A bracket straps onto one half of a balance board and lets a link tilt it; this part is the block inside. Heights count from the axle. The board is 92 mm to each side of the axle. On its deck lies a rubber pad, top at 33 mm and 62 mm to each side, which must be pressed down evenly. Two steel plates flank the block, 24.5 mm apart, with M5 screws 55 mm to each side at 44 mm height. The inner plate is 5 mm thick, and inboard of it runs a strap 25 mm wide that should press the pad. A second strap, 20 mm wide and 1.5 mm thick, goes over the block. The link's eye, 10 mm in radius, sits between the plates 96.3 mm ahead of the axle at 44.2 mm. It pushes or pulls with 70 N, and the straps are cinched to 150 N. We need 200 a year, for outdoor use.

The block has to match the deck's shape, spread the straps' force and space the plates. Powder-printed PA12 does all three in one piece without a tool, and the steel plates take the link's bending.

It is 24.5 mm thick between the plates. Its legs reach down to the axle's height, 0.4 mm clear of the board's sides, so the bracket can't shift fore and aft. The sole is flat at 33 mm, on the rubber pad.

A tongue 4.5 mm thick runs 30.5 mm inboard, under the inner plate and the wide strap, and carries that strap's force to the pad. Its ends are bevelled for the strap to wrap round.

The back slopes down at front and rear. At the front it passes 12.9 mm from the link's centre, so the second strap fits below the eye with 1.4 mm to spare. Three slots of 28 by 8 mm take out weight and leave at least 4 mm of material above and below.

The part in OpenSCAD (millimetres):

```openscad
// Bracket core. Straddles the deck between the cheeks; its tongue lies under the strap and presses the pad.

$fn = 96;
eps = 0.01;

SKIN_HALF = 92;
PAD_TOP = 30;
PAD_STROKE = 3;
STRAP_X = 169;
CHEEK_X = [194.5, 224];
CHEEK_T = 5;
CHEEK_HALF = 104;
CHEEK_TOP = 52;
CHEEK_FOOT = -1;
CHEEK_BOLTS = [[-55, 44], [55, 44]];
PRESSURE_PAD_T = 6;
TONGUE_HALF = 62;
TONGUE_T = 4.5;
SOLE_Z = PAD_TOP - PAD_STROKE + PRESSURE_PAD_T;
CLEAR_5 = 5.5;

function unit(v) = v / norm(v);

// The points of a corner at p, between its neighbours a and b, rounded to radius r.
function corner(a, p, b, r) =
    r == 0 ? [p] :
    let (
        u = unit(a - p),
        v = unit(b - p),
        h = acos(u * v) / 2,
        centre = p + unit(u + v) * r / sin(h),
        first = p + u * r / tan(h) - centre,
        from = atan2(first.y, first.x),
        sweep = (cross(u, v) < 0 ? 1 : -1) * (180 - 2 * h),
        steps = ceil(abs(sweep) * $fn / 360)
    )
    [for (i = [0:steps]) centre + r * [cos(from + sweep * i / steps), sin(from + sweep * i / steps)]];

// A closed outline through (x, y, corner radius).
module outline(points) {
    n = len(points);
    xy = [for (p = points) [p[0], p[1]]];
    polygon([for (i = [0:n - 1]) each corner(xy[(i + n - 1) % n], xy[i], xy[(i + 1) % n], points[i][2])]);
}

// Half an outline and its mirror image about the y axis.
function both_sides(points) =
    concat(points, [for (i = [len(points) - 1:-1:0]) [-points[i][0], points[i][1], points[i][2]]]);

// Half the outline that the outer strap lies on.
core_back = [
    [CHEEK_HALF - 2, CHEEK_FOOT, 2],
    [CHEEK_HALF - 2, 25, 6],
    [64, CHEEK_TOP - 2, 8]
];

// Extrudes a (y, z) profile along x.
module along_x(x, length) {
    translate([x, 0, 0])
        rotate([90, 0, 90])
            linear_extrude(length)
                children();
}

module slot(length, width) {
    hull()
        for (s = [-1, 1])
            translate([s * (length - width) / 2, 0])
                circle(d = width);
}

side = SKIN_HALF + 0.4;
sole = SOLE_Z;
start = CHEEK_X[0] + CHEEK_T;
half = concat(
    [[70, sole, 0], [72, 28, 0], [85, 25, 0], [side, 19, 0], [side, CHEEK_FOOT, 0]],
    core_back
);
tongue = [
    [TONGUE_HALF + 4, sole, 0],
    [TONGUE_HALF + 4, sole + 2, 0],
    [TONGUE_HALF, sole + TONGUE_T, 0]
];

module core() {
    along_x(start, CHEEK_X[1] - start)
        difference() {
            outline(both_sides(half));
            for (p = CHEEK_BOLTS)
                translate(p)
                    circle(d = CLEAR_5);
            for (y = [-32, 0, 32])
                translate([y, CHEEK_BOLTS[0][1] - 2])
                    slot(28, 8);
        }
    along_x(STRAP_X, start - STRAP_X + eps)
        outline(both_sides(tongue));
}

core();
```
